A turntable's bearing and reducer need a common housing, three a year. It hangs through a 30 mm shelf; heights count from the shelf's top, on the table's axis.

- Shelf: 134 H7 bore, six M8 screws from below on 190.
- Crossed roller bearing 165 × 22, from 30 to 52, with ten M5 on 148 and, at 41, a grease groove round its outer ring. Its inner ring turns and must not touch below.
- Cover on top at 52, 220 across, six M5 on 195.
- Reducer's fixed ring 110 × 14, from −119 to −105, twelve M5 on 100 from above. Its cup, 81 mm across, turns above it.
- Motor flange at −136, with an 85 mm spigot and four M6 on 118. The wave generator, 77 mm, passes out there.

Bearing and reducer must be coaxial. Both joints hold grease, and bearing and reducer are greased separately, without dismantling. It carries 1.8 kN downwards and 150 N m of torque, and rides on a lift.

Coaxial seats are what this housing is for, so its bores step down from the top: 165 for the bearing, 114 for the free space, 110 for the reducer's ring and 85 for the motor's spigot. One tool reaches them all, and they are turned in one chucking.

I use 6061 hollow bar, which is light on the lift and leaves little to bore out. The upper flange is 220 across and 52 high and rests on the shelf. The neck below it goes through the shelf with 0.18 mm of play and has a 9.9 mm wall. The torque puts only 150 / 0.05 / 12 = 250 N on each of the ring's screws.

Under the bearing a 3 mm relief, 136 across, keeps the inner ring free. At the cover and the motor flange, a recess 2.6 wide and 1.5 deep takes an O-ring.

A grease nipple's thread leads to the bearing. Two M8 × 1 threads, at −95 and −126, fill and drain the reducer. The finish is black anodising.

CAD program (CadQuery, mm):

```python
"""Table housing."""

import cadquery as cq

THREAD_PITCH = {5: 0.8, 6: 1, 8: 1.25, 20: 2.5}
LEAD_IN = 0.5
SPIGOT_PLAY = 0.18
BUNG_D, BUNG_PITCH, BUNG_L = 8, 1, 8  # DIN 906
CORD_RECESS = (2.6, 1.5)
GREASE_NIPPLE_D = 6  # thread, major diameter
NIPPLE_TAP = 8
STRAIN_WAVE_CUP_OD = 110  # circular spline outer diameter, h7
STRAIN_WAVE_CUP_W = 14  # circular spline width
STRAIN_WAVE_CUP_PCD = 100  # its bolt circle
TABLE_D = 220
TABLE_H = 52
NECK_D, NECK_L, NECK_BORE, TABLE_PCD, TABLE_COVER_PCD = 134, 136, 114, 190, 195
ADAPTER_PCD = 118
FILL_Z, DRAIN_Z = -95, -126
RING_D = 165
RING_W = 22
RING_OUTER_PCD = 148
RING_Z = TABLE_H - RING_W
RING_RELIEF_D, CUP_RELIEF_D, RELIEF = 136, 85, 3
SPLINE_D, SPLINE_W, SPLINE_PCD = STRAIN_WAVE_CUP_OD, STRAIN_WAVE_CUP_W, STRAIN_WAVE_CUP_PCD
SPLINE_Z = -119
SPLINE_TURN = 15

TABLE_NIPPLE = (0, RING_Z + RING_W / 2)
TABLE_BUNGS = [(0, z) for z in (FILL_Z, DRAIN_Z)]


def tapped(body, pcd, count, z, d, depth, start=0, way=-1):
    """Blind threads, with the core drilled three pitches deeper."""
    pitch = THREAD_PITCH[d]
    return (
        body.copyWorkplane(cq.Workplane("XY", origin=(0, 0, z)))
        .polarArray(pcd / 2, start, 360, count)
        .circle(d / 2)
        .cutBlind(way * depth)
        .polarArray(pcd / 2, start, 360, count)
        .circle(round(d - pitch, 1) / 2)
        .cutBlind(way * (depth + 3 * pitch))
    )


def turned(profile):
    """Revolves (diameter, z) corners about z; a third number chamfers that corner."""
    points = [(d / 2, z) for d, z in chamfered(profile)]
    return cq.Workplane("XZ").polyline(points).close().revolve(360, (0, 0, 0), (0, 1, 0))


def chamfered(profile):
    points = []
    for k, (d, z, *size) in enumerate(profile):
        if not size:
            points.append((d, z))
            continue
        for other in (profile[k - 1], profile[(k + 1) % len(profile)]):
            step = cq.Vector((other[0] - d) / 2, other[1] - z).normalized() * size[0]
            points.append((d + 2 * step.x, z + step.y))
    return points


def recess(bore, z, inward):
    """The corners of an O-ring's recess at the mouth of a bore."""
    d, floor = bore + 2 * CORD_RECESS[0], z + inward * CORD_RECESS[1]
    return [(d, z), (d, floor), (bore, floor, 0.3)]


TABLE_OUTSIDE = [(NECK_D - SPIGOT_PLAY, -NECK_L, 1), (NECK_D - SPIGOT_PLAY, 0), (TABLE_D, 0, 1), (TABLE_D, TABLE_H, LEAD_IN)]
TABLE_INSIDE = [*recess(RING_D, TABLE_H, -1), (RING_D, RING_Z), (RING_RELIEF_D, RING_Z), (RING_RELIEF_D, RING_Z - RELIEF), (NECK_BORE, RING_Z - RELIEF, 1),
                (NECK_BORE, SPLINE_Z + SPLINE_W), (SPLINE_D, SPLINE_Z + SPLINE_W, 1), (SPLINE_D, SPLINE_Z), (CUP_RELIEF_D, SPLINE_Z), *recess(CUP_RELIEF_D, -NECK_L, 1)[::-1]]

body = turned(TABLE_OUTSIDE + TABLE_INSIDE)
body = tapped(body, TABLE_COVER_PCD, 6, TABLE_H, 5, 14, start=30)
body = tapped(body, RING_OUTER_PCD, 10, RING_Z, 5, 11)
body = tapped(body, SPLINE_PCD, 12, SPLINE_Z, 5, 12.5, start=SPLINE_TURN)
body = tapped(body, TABLE_PCD, 6, 0, 8, 19, way=1)
body = tapped(body, ADAPTER_PCD, 4, -NECK_L, 6, 13, start=-20, way=1)

# feeds the groove round the table bearing
body = (
    body.copyWorkplane(cq.Workplane("YZ", origin=(-TABLE_D / 2, 0, 0)))
    .pushPoints([TABLE_NIPPLE])
    .circle(GREASE_NIPPLE_D / 2)
    .cutBlind(NIPPLE_TAP)
    .pushPoints([TABLE_NIPPLE])
    .circle((GREASE_NIPPLE_D - THREAD_PITCH[GREASE_NIPPLE_D]) / 2)
    .cutBlind(TABLE_D / 2)
)

# fill and drain of the reducer's grease
body = (
    body.copyWorkplane(cq.Workplane("YZ", origin=((SPIGOT_PLAY - NECK_D) / 2, 0, 0)))
    .pushPoints(TABLE_BUNGS)
    .circle(BUNG_D / 2)
    .cutBlind(BUNG_L + 3)
    .pushPoints(TABLE_BUNGS)
    .circle((BUNG_D - BUNG_PITCH) / 2)
    .cutBlind(NECK_D / 2)
)

result = body
```
